This is the left upright of a fridge's glass door, 1414 mm high and 38 mm thick, and people pull the door open by it at any height. Measure from the door's outer edge and back face. A 29 mm thick glass unit starts 25 mm in from the edge, its front 32.5 mm from the back, on a 2 mm seal. A plastic inner frame, 6 mm deep, sits in the back from 1.5 mm inward.

At both ends the upright meets a rail at a 45 degree mitre. There, corner pieces of 18.5 x 28.5 mm section reach 55 mm in, held by 4.2 mm screws 42 mm from the corner and 31.5 mm from the back. A pull reaches 150 N. The grip may stand out 30 mm from the front. 3,000 a year.

A constant section over the full height, with a grip that can be reached anywhere, points to one extrusion. I choose 6063-T6 aluminium, powder coated black. A separate handle would add screws and joints that work loose.

The body is a closed chamber of 19 x 29 mm with 1.5 mm walls, which takes the corner pieces with slight play. A 2 mm lip in front carries the glass seal, and an open seat at the back takes the inner frame.

The grip is a hook, 22 mm proud of the front and open toward the door's outer edge. Its walls are 2.5 mm, but the 4 mm outer radius thins its corners to 1.88 mm. If a hand 80 mm wide pulls 150 N at the hook's tip, 20.2 mm from the middle of the corner at its root, the stress there is 3,030 / 47 = 64 MPa. Behind the hook lie the chamber's 1.5 mm walls; even if one of them took the whole moment, it would see 3,030 / 30 = 101 MPa. 6063-T6 yields at about 170 MPa, so both hold. The mouth is 16 mm, snug for thick fingers.

Both ends are sawn at 45 degrees, and two 4.5 mm holes are drilled in a jig.

Square edges on the hook's lip would cut the fingers that pull there, so the die gives both a 1 mm radius, which leaves 0.5 mm of flat between them. The hook's ends stand out in front of the rails, and the saw leaves two sharp 45 degree points on each: one on the lip, one on the inside of the wall that the fingertips meet. All four are filed to a 1 mm radius before coating, which takes 1.5 mm off each point. The body's own mitre isn't filed, so that it closes on the rails.

The part in FreeCAD (millimetres):

```python
"""Grip stile."""

import FreeCAD as App
import Part
from FreeCAD import Vector

BREAKER_TAIL = 18
CLEAR = 4.5
DOOR_H, DOOR_T = 1414, 38
FRAME_W, FRAME_STEP, FRAME_T, LIP_T = 48, 24, 1.5, 2
CHAMBER_W = 19
INNER_D = 6
BOX_W = CHAMBER_W + 2 * FRAME_T
GRIP_OUT = 22
CLEAT_SCREW_U = 42
CLEAT_SCREW_Y = -31.5

t, front = FRAME_T, -DOOR_T
tip = front - GRIP_OUT
length = DOOR_H

outline = [
    (0, 0),
    (t, 0),
    (t, -INNER_D),  # seat of the inner frame
    (BOX_W, -INNER_D),
    (BOX_W, front + t + LIP_T),  # glazing rebate
    (FRAME_W, front + t + LIP_T),
    (FRAME_W, front + t),
    (FRAME_STEP, front + t),
    (FRAME_STEP, tip),  # grip
    (2, tip),
    (2, tip + 6),
    (4.5, tip + 6),
    (4.5, tip + 2.5),
    (FRAME_STEP - 2.5, tip + 2.5),
    (FRAME_STEP - 2.5, front),
    (0, front),
]
chamber = [
    (t, -INNER_D - t),
    (t + CHAMBER_W, -INNER_D - t),
    (t + CHAMBER_W, front + t),
    (t, front + t),
]  # chamber for the corner pieces (cleats)


def bar(points):
    z = -length / 2 - BREAKER_TAIL
    wire = Part.makePolygon([Vector(x, y, z) for x, y in points + points[:1]])
    return Part.Face(wire).extrude(Vector(0, 0, length + 2 * BREAKER_TAIL))


def long_edge(shape, x, y):
    middle = Vector(x, y, 0)
    return min(shape.Edges, key=lambda e: e.CenterOfMass.distanceToPoint(middle))


piece = bar(outline).cut(bar(chamber))
piece = piece.makeFillet(4, [long_edge(piece, x, tip) for x in (2, FRAME_STEP)])
piece = piece.makeFillet(1.5, [long_edge(piece, 0, front)])
for x in (2, 4.5):  # the lip's edges, where the fingers pull
    piece = piece.makeFillet(1, [long_edge(piece, x, tip + 6)])

# mitred ends
margin = 10
long_end = length / 2 + margin
short_end = length / 2 - FRAME_W - margin
mitre = Part.Face(Part.makePolygon([
    Vector(-margin, -100, -long_end),
    Vector(FRAME_W + margin, -100, -short_end),
    Vector(FRAME_W + margin, -100, short_end),
    Vector(-margin, -100, long_end),
    Vector(-margin, -100, -long_end),
])).extrude(Vector(0, 200, 0))
piece = piece.common(mitre)

# sawn points of the hook, filed to a 1 mm radius: on the lip, and on the inside of the wall
for x, y_from, y_to in [(2, tip - 1, tip + 7), (FRAME_STEP - 2.5, tip + 2.5, front)]:
    point_z = length / 2 - x
    for end in (-1, 1):
        start = Vector(x - 0.05, y_from, end * (point_z - 2.3))
        middle = Vector(x + 0.57, y_from, end * (point_z - 1.38))
        stop = Vector(x + 1.66, y_from, end * (point_z - 1.59))
        corner = Vector(x - 1, y_from, end * (point_z + 2))
        wire = Part.Wire([
            Part.Arc(start, middle, stop).toShape(),
            Part.LineSegment(stop, corner).toShape(),
            Part.LineSegment(corner, start).toShape(),
        ])
        filed = Part.Face(wire).extrude(Vector(0, y_to - y_from, 0))
        piece = piece.cut(filed)

# cleat screws
screw_z = length / 2 - CLEAT_SCREW_U
for z in (-screw_z, screw_z):
    hole = Part.makeCylinder(CLEAR / 2, 6, Vector(-3, CLEAT_SCREW_Y, z), Vector(1, 0, 0))
    piece = piece.cut(hole)

result = piece
Part.show(result)
```
